Two passages of a pool cleaner's body must merge into one round outlet that carries a removable neck. Datum: the body's end face, z along its axis toward the hose, in mm.

- Body: ASA, 56 x 30 with round ends, wall 2.2, and a 2 mm web across its middle.
- Neck: foot at z 21, outside 40, bore 36.3 at the foot and 36 at z 34. Its two L-shaped slots, 4.3 wide, are centred at z 26.6 and lock after a 24 degree turn. Two notches 2.8 wide lie at 90 degrees to them.
- Thrust washer: 35.4 x 27.6, rests on you at z 34.
- A ball-shaped housing closes round you, 71 x 50 inside.

It carries 6,000 l/h at up to 0.3 bar of suction, and 50 N of pull from the hose. Chlorinated water. We need 30,000 a year.

The body is ASA, so the junction is moulded in ASA too and solvent cemented to it.

A nozzle 13 mm long goes into the body, slit to pass the web. It offers about 1,600 mm² of cement, so 50 N gives only 0.03 MPa; the length is there for sealing and for a straight joint. Its wall is 1.3 mm, to keep the passages wide.

The passage narrows to a throat of 28 x 22 mm and opens again to about 30 mm round. At 515 mm² the water runs at 3.2 m/s. The throat is the narrowest place, so two slides can meet there and draw out to each end.

The stub ends at z 34, under the washer, with 0.2 mm of play in the neck's bore. Two 4 mm studs enter the slots: 25 N each is 2 MPa in shear. Two ridges 0.5 mm high drop into the notches, so the neck clicks when it is home.

The model, in CadQuery:

```python
"""Junction."""

import cadquery as cq
from math import radians, tan

WALL = 2.2
CORE_DRAFT = 0.6
GLUE_GAP = 0.15
SLIP = 0.1  # play on each side of a seat that only locates
EASE = 0.3  # lead-in on small bores and pins
BODY_W, BODY_T, BODY_WALL, BODY_WEB = 56, 30, 2.2, 2
BODY_AT, BODY_L = 93, 224  # its end inside the ball
PLUG_L, PLUG_WALL, PLUG_LEAD = 13, 1.3, 0.4
FUNNEL_H, FUNNEL_W, STUB_BORE = 11, 28, 30.4
STOP_D = 39.4
NECK_AT, STUB_L, STOP_T = 338, 13, 2
STUB_PLAY = 0.2
STUD_D = 4
STUD_Z = 5.6
CLICK_H, CLICK_W, CLICK_L = 0.5, 3.4, 2.6
NECK_BORE = 36
JUNCTION_AT = BODY_AT + BODY_L
PLUG_W, PLUG_T = (size - 2 * (BODY_WALL + GLUE_GAP) for size in (BODY_W, BODY_T))
CLEAR_W, CLEAR_T = PLUG_W - 2 * PLUG_WALL, PLUG_T - 2 * PLUG_WALL


def slope(angle):
    return tan(radians(angle))


def turned(points):
    """A closed outline of radii and heights, revolved about the z axis."""
    return cq.Workplane("XZ").polyline(points).close().revolve(360, (0, 0), (0, 1))


def plug():
    """A thin nozzle that is cemented into the body's end, slit for its web; z = 0 is the body's end."""
    root, mouth = BODY_WEB / 2 + GLUE_GAP, BODY_WEB / 2 + GLUE_GAP + PLUG_LEAD
    slit = (
        cq.Workplane("XZ")
        .polyline([(-root, 0), (root, 0), (mouth, -PLUG_L), (-mouth, -PLUG_L)])
        .close()
        .extrude(BODY_T, both=True)
    )
    return (
        cq.Workplane("XY")
        .slot2D(PLUG_W + SLIP, PLUG_T + SLIP)
        .extrude(-PLUG_L, taper=CORE_DRAFT)
        .faces("<Z")
        .edges()
        .chamfer(PLUG_LEAD)
        .cut(slit)
    )


def funnel(grow, top):
    """The passage that narrows from the body's section to a throat and opens to the round neck at top, larger all round by grow."""
    shrink = 2 * PLUG_L * slope(CORE_DRAFT)
    throat = FUNNEL_W + 2 * grow, CLEAR_T - 2 * shrink + 2 * grow
    mouth = STUB_BORE - 2 * (EASE - grow)
    lower = (
        cq.Workplane("XY")
        .slot2D(CLEAR_W - shrink + 2 * grow, CLEAR_T - shrink + 2 * grow)
        .workplane(offset=FUNNEL_H)
        .slot2D(*throat)
        .loft()
    )
    upper = (
        cq.Workplane("XY", origin=(0, 0, FUNNEL_H))
        .slot2D(*throat)
        .workplane(offset=top - FUNNEL_H)
        .slot2D(mouth, mouth - 0.4)
        .loft()
    )
    return lower.union(upper)


def junction_bore():
    top = NECK_AT - JUNCTION_AT - STOP_T / 2
    stub = cq.Solid.makeCone(
        STUB_BORE / 2 - SLIP, STUB_BORE / 2 + SLIP, STUB_L + STOP_T / 2, pnt=cq.Vector(0, 0, top)
    )
    return (
        cq.Workplane("XY", origin=(0, 0, -PLUG_L))
        .slot2D(CLEAR_W, CLEAR_T)
        .extrude(PLUG_L, taper=CORE_DRAFT)
        .union(funnel(0, top))
        .union(cq.Workplane(obj=stub))
    )


def neck_bore(z):
    """The radius of the neck's drafted bore at a height over its foot."""
    return NECK_BORE / 2 + (STUB_L - z) * slope(CORE_DRAFT)


def make_junction():
    """Merges the two passages. Its stub carries the neck on two studs, and the thrust washer on its end."""
    top, stop = NECK_AT - JUNCTION_AT, STOP_D / 2
    root, tip = (neck_bore(z) - STUB_PLAY for z in (0, STUB_L))

    # two low ridges drop into the neck's notches at the end of its turn
    half, flank = CLICK_W / 2, root - 2 * SLIP
    clicks = (
        cq.Workplane("XY", origin=(0, 0, top - 1))
        .moveTo(-half, flank)
        .threePointArc((0, root + CLICK_H), (half, flank))
        .lineTo(half, -flank)
        .threePointArc((0, -root - CLICK_H), (-half, -flank))
        .close()
        .extrude(CLICK_L + 1)
        .intersect(turned([
            (0, top - 1), (stop, top - 1), (stop, top + CLICK_L / 4), (root - EASE, top + CLICK_L), (0, top + CLICK_L),
        ]))
    )

    studs = (
        cq.Workplane("YZ", origin=(-stop, 0, top + STUD_Z))
        .circle(STUD_D / 2)
        .extrude(STOP_D)
        .edges("%CIRCLE")
        .chamfer(EASE)
    )

    stub = turned([
        (0, top - STOP_T), (STUB_BORE / 2, top - STOP_T), (stop, top - STOP_T + 2 * SLIP), (stop, top - SLIP / 2), (root, top),
        (tip, top + STUB_L - EASE), (tip - EASE, top + STUB_L), (0, top + STUB_L),
    ])

    flange = BODY_W - 2 * SLIP, BODY_T - 2 * SLIP
    return (
        cq.Workplane("XY")
        .slot2D(*flange)
        .extrude(STOP_T)
        .faces(">Z")
        .workplane()
        .slot2D(*flange)
        .extrude(STOP_T / 2, taper=75)
        .union(plug())
        .union(funnel(WALL, top - STOP_T / 2))
        .union(stub)
        .union(clicks)
        .union(studs)
        .cut(junction_bore())
    )


result = make_junction()
```
